Four arms of a multicopter fold about vertical pivots. This part is the beam from the pivot socket to the motor.

All distances are from the pivot axis:
- Socket bore 16.1 mm, from its floor at 9 mm to its mouth at 28 mm
- A 3 mm screw crosses the socket horizontally at 23 mm
- A snap catch for a 16 mm round beam at 49 mm
- Motor axis at 305.75 mm; its two clamps, also for 16 mm, end at 333 mm
- Leads for the motor and its controller run inside, past the screw
- Thrust 12 N upwards; the motor may rise by 1.2 mm at most through bending
- Mass counts, especially far out
- Outdoor use
- 12,000 a year

Stiffness per gram decides the stock. I take roll-wrapped carbon/epoxy tube, 16 mm outside with a 1 mm wall, at 70 GPa lengthwise. It weighs about 24 g; aluminium of the same section would weigh 41 g.

The bending moment peaks at the catch: 12 × (306 - 49) = 3,080 N mm. Over a section modulus of 166 mm³ that is 19 MPa. Bending lifts the motor by about 0.9 mm, within the 1.2 mm allowed.

The tube is sawn to 324 mm, from the socket floor to the outer face of the last clamp. Its 14 mm bore leaves room for the leads on both sides of the cross screw.

One 3.2 mm hole is drilled through both walls, 14 mm from the inner end. It runs horizontally, so it meets the walls at mid-height, where upward thrust causes little bending stress.

The part in CadQuery (millimetres):

```python
"""Folding arm tube, along x from its inner end, which stands on the socket floor, 9 mm from the pivot axis."""

import cadquery as cq

TUBE_D, TUBE_WALL = 16, 1
M3_CLEAR_D = 3.2
ARM_TUBE_L = 324
SOCKET_FLOOR = 9
CROSS_X = 23
CROSS_HOLE = (CROSS_X - SOCKET_FLOOR, M3_CLEAR_D)


def tube(d, length, *cross_holes):
    piece = cq.Workplane("YZ").circle(d / 2).circle(d / 2 - TUBE_WALL).extrude(length)
    for place, hole_d in cross_holes:
        piece = piece.cut(
            cq.Workplane("XZ").moveTo(place, 0).circle(hole_d / 2).extrude(d, both=True)
        )
    return piece


result = tube(TUBE_D, ARM_TUBE_L, CROSS_HOLE)
```
